- Ties a hollow sliding shaft to the cap that stops it, guides the spring between them, and steadies the shaft's far end.
- Datum: the flat floor of the shaft's spring room, with an M6 thread 10.5 mm deep in its middle.
- Cap: the floor of its 8 mm recess, 1 mm deep, lies 64 mm from the datum. An M4 screw comes through it and reaches 7.5 mm further.
- Acetal bush: 8.0 mm bore, between 58 and 62.7 mm from the datum when extended. The rod slides 20 mm through it.
- Spring: 8.3 mm inside, around the rod from the datum to 58 mm.
- Pull: 26 N at rest, and an estimated 3.1 kN when the shaft is let go from full travel.
- It is tightened from the cap's end to 2.5 N m, with medium threadlocker. Yearly need: 500.

One diameter does for both bush and spring: 7.8 mm has 0.2 mm of play in the bush and 0.25 mm a side inside the coils. The rod is turned from 6061-T6 on a centre, so that 64 mm of slender bar runs true, and hard anodised against wear.

The front end is an M6 stud 9 mm long. A relief 4.6 mm in diameter and 1.5 mm wide lets the thread finish and the shoulder seat flat. It is also the weakest section: 3.1 kN on 16.6 mm² is 187 MPa. Tightening to 2.5 N m can leave some 70 MPa of shear there as well, which makes an equivalent stress of about 223 MPa; the usual torque for a steel M6 would break it. 6061-T6 yields at about 240 MPa or more, so the margin is thin and the blow should be tested.

The rear end has an M4 thread 9 mm deep for the cap's screw. Two flats, 7 mm apart and 3 mm long, take a spanner for tightening the stud.

The model, in CadQuery:

```python
"""Tail rod. It guides the spring, runs in the bush and carries the end cap.

Z runs from the cap's end, at 0, toward the stud; the datum, the floor of the shaft's spring room, is at z = 64.
"""

from math import radians, tan
import cadquery as cq

SHANK_TRAVEL = 20
PITCH = {3: 0.5, 4: 0.7, 5: 0.8, 6: 1}
DRILL_POINT = 140
LEAD_IN = 0.3
CAP_T = 3.5
TAIL_D, TAIL_THREAD, TAIL_DRILL, CAP_RECESS = 8, 9, 11, 1
TAIL_SCREW = 4
TAIL_FLATS, TAIL_FLATS_L = 7, 3
STUD_D = 6
STUD_L = 9
STUD_RELIEF_D, STUD_RELIEF, STUD_END = 4.6, 1.5, 0.7
BUSH_L = 4
BUSH_FLANGE = 1
BUSH_PLAY = 0.2
SPRING_ROOM_L = 38
SPRING_Z = CAP_T + BUSH_L + BUSH_FLANGE
SPRING_L = SHANK_TRAVEL + SPRING_ROOM_L
TAIL_Z = CAP_T - CAP_RECESS
TAIL_L = SPRING_Z + SPRING_L - TAIL_Z


def core(size):
    """The tap drill of a metric thread."""
    return size - PITCH[size]


def point(d):
    """The length of a drill's point."""
    return d / 2 / tan(radians(DRILL_POINT / 2))


def tapped(size, thread, depth, edge):
    """A blind tapped hole, up from the origin, with a lead-in."""
    drill = core(size)
    return (
        cq.Workplane("XZ")
        .polyline([
            (0, 0),
            (size / 2 + edge, 0),
            (size / 2, edge),
            (size / 2, thread),
            (drill / 2, thread),
            (drill / 2, depth),
            (0, depth + point(drill)),
        ])
        .close()
        .revolve(360, (0, 0), (0, 1))
    )


r = (TAIL_D - BUSH_PLAY) / 2
rod = (
    cq.Workplane("XY")
    .circle(r)
    .extrude(TAIL_L)
    .faces("<Z").edges().chamfer(LEAD_IN)
    .faces(">Z").workplane()
    .circle(STUD_RELIEF_D / 2)
    .extrude(STUD_RELIEF)
    .faces(">Z").workplane()
    .circle(STUD_D / 2)
    .extrude(STUD_L - STUD_RELIEF)
    .faces(">Z").edges().chamfer(STUD_END)
)
rod = rod.cut(tapped(TAIL_SCREW, TAIL_THREAD, TAIL_DRILL, LEAD_IN))

flats = (
    cq.Workplane("XY")
    .rarray(1, TAIL_FLATS + TAIL_D, 1, 2)
    .rect(TAIL_D, TAIL_D)
    .extrude(TAIL_FLATS_L)
)

result = rod.cut(flats)
```
